The upper level of a classroom robot carries its circuit board, a small servo and two sensors, about 0.1 kg in all. Nobody is meant to load it further.

All positions are x, y in mm from the robot's centre, with x to the rear:
- Four M3 standoffs below, 4.7 mm hexagons: (±55.5, ±29.3).
- Four M3 standoffs above for the board: (-30.5, ±25) and (64.5, ±25).
- Servo, hung from below by its tabs: body from x -70.2 to -47.5, 12 mm wide, centred on y = 0; M2 screws at x -72.85 and -44.85.
- Sensor modules, one M3 screw each: (-76.5, ±32.5).
- Leads pass up near (-16, 0), among them a plug 9.8 mm thick.

It must insulate, since bare solder joints sit above it. Make 3,000 a year.

Light load, insulation and a flat shape with many holes point to laser-cut sheet. I use 2.5 mm black cast acrylic, cut with its film on. The plate is 163 x 84 mm and reaches 10 mm ahead of the sensor screws.

The lower standoffs sit at the ends of slots. The front pair of slots stops short of the board's front screws, since running past them would leave only 1.1 mm of acrylic beside each hole. The board's front screws have round holes and its rear ones have slots, which take up differences in length.

The servo's window is 23.2 x 12.6 mm, a few tenths larger than its body. Only 1.2 mm of acrylic remains between the window and each M2 hole. The servo's own screw spacing sets that, and it is the spot most likely to crack.

A 12 mm hole lets the thick plug through before the other leads fill it. A 15 mm hole at the rear, two middle slots and four M3 holes are spare.

The part in build123d (millimetres):

```python
"""Deck."""

from build123d import *

CUT = Mode.SUBTRACT
M2_HOLE = 2.4
M3_HOLE = 3.2
POST_X = 55.5
POST_Y = 29.3
ACRYLIC_T, DECK_X, DECK_W, DECK_R = 2.5, (-86.5, 76.5), 84.0, 2.0
CABLE_HOLE, REAR_HOLE = (-16.0, 12.0), (46.5, 15.0)
DECK_SLOTS = ((25.5, POST_X), (-12.0, 7.0), (-POST_X, -33.5))  # the front pair ends short of the board's standoffs, so that they have a seat
SPARE_HOLES = [(x, y) for x in (4.5, 27.5) for y in (-16.0, 23.0)]
PAN_X = -64.3
SERVO_X = (-5.9, 16.8)
SERVO_W = 12.0
SERVO_MID = sum(SERVO_X) / 2
SERVO_SCREWS = (SERVO_MID - 14, SERVO_MID + 14)
IR_X = -76.5
IR_Y = 32.5
BOARD_X = 17.0
BOARD_L = 101.0
BOARD_W = 56.0
BOARD_INSET = 3.0
BOARD_HOLES = [(BOARD_X + a * (BOARD_L / 2 - BOARD_INSET), b * (BOARD_W / 2 - BOARD_INSET)) for a in (-1, 1) for b in (-1, 1)]


def deck_outline():
    with BuildSketch() as deck:
        with Locations((sum(DECK_X) / 2, 0)):
            RectangleRounded(DECK_X[1] - DECK_X[0], DECK_W, DECK_R)
        for x, d in (CABLE_HOLE, REAR_HOLE):
            with Locations((x, 0)):
                Circle(d / 2, mode=CUT)
        for side in (-1, 1):
            for start, end in DECK_SLOTS:
                with Locations(((start + end) / 2, side * POST_Y)):
                    SlotCenterToCenter(end - start, M3_HOLE, mode=CUT)
        with Locations(*[(x + 1, y) for x, y in BOARD_HOLES[2:]]):
            SlotCenterToCenter(8, M3_HOLE, mode=CUT)
        with Locations(*BOARD_HOLES[:2], *SPARE_HOLES, (IR_X, -IR_Y), (IR_X, IR_Y)):
            Circle(M3_HOLE / 2, mode=CUT)
        with Locations((PAN_X + SERVO_MID, 0)):
            RectangleRounded(SERVO_X[1] - SERVO_X[0] + 0.5, SERVO_W + 0.6, 0.5, mode=CUT)
        with Locations(*[(PAN_X + x, 0) for x in SERVO_SCREWS]):
            Circle(M2_HOLE / 2, mode=CUT)
    return deck.sketch


with BuildPart() as deck:
    extrude(deck_outline(), ACRYLIC_T)

result = deck.part
```
